The plug half of a coolant coupling needs a housing that enters the socket, locks there and contains a valve. Distances are from its front face, with the plug home.

- Socket bores: 16 mm up to 14.2, widening to 17 mm at 15.7, ending at 31.2. An O-ring, 15.5 × 1.5 in an 18.4 mm groove, wipes the front part.
- Twelve 3 mm balls at 27, held with their tops at 10.8 mm radius, must retain 271 N. Pushing too far must be stopped within 0.5 mm.
- The socket's sleeve, 23.7 mm bore, reaches to 34.5.
- An 8.9 mm stem head with an O-ring, 1.5 thick on a 6.4 mm root, enters by 12.7 mm and needs 60 mm² around it. The plug's valve head has the same size and seal.
- Adapter face at 35.3: mouth 20.4 × 2, then M20 × 0.75 to 5.4 and a relief to the floor at 6.5; O-ring 18.5 × 1.
- Carries a colour band, 1.5 × 1.
- 10.3 bar, 25% glycol; 20,000 a year.

It slides through a seal at every swap, so I turn it from 6061-T6, hard anodise it and polish the nose.

The nose is 15.9 mm. A ramp then lifts the balls onto a 16.9 mm land, which carries the ball groove and never reaches the O-ring. The groove has a 2 mm radius and a 15.31 mm root, so a locked ball bears on its flank at 45° with 271 / 12 / sin 45° = 32 N.

A 23.2 mm flange starts at 31.5, 0.3 mm from the socket's face, and stops overtravel. It fits inside the sleeve's mouth and carries the colour band.

Inside, the 9 mm throat is 4 mm long and squeezes either head's seal by 13%. A 30° seat behind it stops the valve. The 13 mm chamber leaves 70 mm² around the stem's head. Its thinnest wall is 1.15 mm, under the ball groove: 1.03 × 13 / (2 × 1.15) = 6 MPa.

The part in OpenSCAD (millimetres):

```openscad
// Plug body. Its front face is at z = 0 and its rear lies toward -z.

$fn = 96;

PLAY = 0.1;  // comes off each sliding shaft; with its limits the fit has 0.1 to 0.17
EDGE = 0.3;  // chamfer that a hand meets
BREAK = 0.15;  // chamfer on an edge that stays crisp
FACE_BREAK = 0.1;  // chamfer between a valve face and its throat
DRILL_CONE = 59;  // half angle of a drill's point
MOUTH_D = 20.4;
TAIL_D = 20;
TAIL_L = 5.6;
TAIL_CHAMFER = 0.5;
TAIL_GLAND_D = 18.8;
TAIL_GLAND_AT = 0.7;  // a land keeps the seal away from the shoulder
TAIL_GLAND_W = 1.5;
THREAD_AT = TAIL_GLAND_AT + TAIL_GLAND_W;
SEAT_L = 1;  // narrow step before the shoulder
SEAT_STEP = 0.25;
FACE_D = 9;  // throat of the plug
SEAL_BORE = 16;  // of the socket
LAND_BORE = 17;
NOSE_D = SEAL_BORE - PLAY;
NOSE_L = 15.6;
RAMP_L = 1.5;
LAND_D = LAND_BORE - PLAY;
RACE_AT = 27;  // ball groove
RACE_R = 2;
FLANGE_D = 23.2;
FLANGE_AT = 31.5;
PLUG_L = 35.3;
THROAT_L = 4;
SEAT_ANGLE = 30;
CHAMBER_D = 13;
TUBE_D = 10;
LOCK_BORE = 21.6;  // land of the lock sleeve
BALL_D = 3;
RACE_ANGLE = 45;  // from the radius to where a locked ball bears: on the flank, clear of the groove's edge
RACE_D = LOCK_BORE - BALL_D - 2 * RACE_R + (2 * RACE_R - BALL_D) * cos(RACE_ANGLE);  // gauged to +-0.015
CODE_W = 1.5;
CODE_T = 1;  // thickness of the colour band, and the depth of its groove
PLUG_CODE_AT = 32.1;
EPS = 0.01;  // overlap of a cutter with the face that it opens


// Length of a cone between two diameters, at an angle to the axis.
function rise(d1, d2, angle) = abs(d2 - d1) / 2 / tan(angle);

// Contour from a body's outside to the end of its thread.
function tail(d, shoulder) =
    let (seat_d = d - 2 * SEAT_STEP, land_d = MOUTH_D - PLAY, end = shoulder + TAIL_L)
    [[d, shoulder - SEAT_L], [seat_d, shoulder - SEAT_L + SEAT_STEP], [seat_d, shoulder],
     [land_d, shoulder], [land_d, shoulder + TAIL_GLAND_AT], [TAIL_D, shoulder + THREAD_AT],
     [TAIL_D, end - TAIL_CHAMFER], [TAIL_D - 2 * TAIL_CHAMFER, end]];


// Contours are lists of [diameter, depth], from the front to the rear.
SEAT_END = THROAT_L + rise(FACE_D, TUBE_D, SEAT_ANGLE);
PLUG_OUTSIDE = [
    [NOSE_D - 2 * BREAK, 0], [NOSE_D, EDGE], [NOSE_D, NOSE_L], [LAND_D, NOSE_L + RAMP_L], [LAND_D, FLANGE_AT],
    [FLANGE_D - 2 * BREAK, FLANGE_AT], [FLANGE_D, FLANGE_AT + BREAK], each tail(FLANGE_D, PLUG_L)];
PLUG_BORE = [
    [FACE_D + 2 * FACE_BREAK, 0], [FACE_D, rise(0, 2 * FACE_BREAK, SEAT_ANGLE)], [FACE_D, THROAT_L], [TUBE_D, SEAT_END],
    [CHAMBER_D, SEAT_END + rise(TUBE_D, CHAMBER_D, DRILL_CONE)],
    [CHAMBER_D, PLUG_L + TAIL_L - EDGE], [CHAMBER_D + 2 * EDGE, PLUG_L + TAIL_L]];


// The half section between an outside contour and a bore.
module section(outside, bore) {
    corners = [each outside, for (i = [len(bore) - 1 : -1 : 0]) bore[i]];
    polygon([for (c = corners) [c[0] / 2, -c[1]]]);
}

// The section of a square groove.
module groove(root_d, open_d, at, width) {
    translate([root_d / 2, -at - width])
        square([(open_d - root_d) / 2 + EPS, width]);
}

module race() {
    translate([RACE_D / 2 + RACE_R, -RACE_AT])
        circle(r = RACE_R);
}

rotate_extrude()
    difference() {
        section(PLUG_OUTSIDE, PLUG_BORE);
        race();
        groove(FLANGE_D - 2 * CODE_T, FLANGE_D, PLUG_CODE_AT, CODE_W);
        groove(TAIL_GLAND_D, MOUTH_D, PLUG_L + TAIL_GLAND_AT, TAIL_GLAND_W);
    }
```
